Three water pipes leave the floor of a thin stainless tank, turn, and run to the rear. When someone tugs a hose or tightens a fitting, as little of that force as possible should reach the 1 mm tank floor. Design the piece that holds the pipes to the tank.

Datum: cabinet middle for x, bench for z. The pipes run level at z 34: 16 mm diameter at x -225 and -160, 25 mm at x -95. They pass below the tank's rear wall, whose outer face is flat from z 96 up. Lagging covers that wall from z 104. The base plate's top is at z 11.5.

A 50 N tug at a hose end, 324 mm behind the pipe's upright leg, becomes 167 N at this piece, 97 mm behind the leg. It hangs outside the tank, in the cabinet; hot water and steam pass through the pipes, and it stays on for life. Quantity: 60 a year.

A single flat plate can tie all three pipes to the wall, so that each braces the others. It is laser-cut from 1.5 mm stainless 304, which welds to the tank and pipes without a change of metal, and it is passivated with them.

The holes are 0.1 mm over the pipes, a gap that TIG closes easily. The plate leaves 18 mm from the outer pipe axes to its sides and lower edge, which makes it 166 mm wide and 87 mm high. It ends at z 103, 1 mm under the lagging, and so laps the flat wall by 7 mm for the weld. Its lower edge at z 16 clears the base by 4.5 mm.

Sideways, 167 N acts 62 mm below the flat wall: 10.4 N m on a section modulus of 1.5 × 166² / 6 = 6,900 mm³, about 1.5 MPa. A straight pull to the rear bends the sheet flatwise: 50 N × 62 mm = 3.1 N m on 166 × 1.5² / 6 = 62 mm³, about 50 MPa. Stainless 304 yields at some 210 MPa, so the sheet is strong enough both ways. In a sideways tug the upright leg still passes 167 - 50 = 117 N to the floor, and in a straight pull the sheet gives about 0.4 mm and so leaves the floor a share; both need a test.

CAD program (FreeCAD, mm):

```python
"""Pipe stay. Hangs from the tank's rear wall, and braces the pipes, so that the spanner and the hoses bend the tank's floor less."""

import FreeCAD as App
import Part
from FreeCAD import Vector

PITCH = 95
LAG_Z = 104
PIPE_D = 16
OVERFLOW_D = 25
PIPE_Z = 34
DRAIN_X, INLET_X, OVERFLOW_X = -225, -160, -PITCH
STAY_T, STAY_MARGIN = 1.5, 18

stay = Part.makeBox(
    OVERFLOW_X - DRAIN_X + 2 * STAY_MARGIN,
    STAY_T,
    LAG_Z - 1 - PIPE_Z + STAY_MARGIN,
    Vector(DRAIN_X - STAY_MARGIN, 0, PIPE_Z - STAY_MARGIN),
)
corners = [e for e in stay.Edges if abs(e.Length - STAY_T) < 1e-6]
stay = stay.makeFillet(3, corners)

for d, x in ((PIPE_D, DRAIN_X), (PIPE_D, INLET_X), (OVERFLOW_D, OVERFLOW_X)):
    stay = stay.cut(Part.makeCylinder(d / 2 + 0.05, STAY_T + 2, Vector(x, -1, PIPE_Z), Vector(0, 1, 0)))

result = stay
Part.show(result)
```
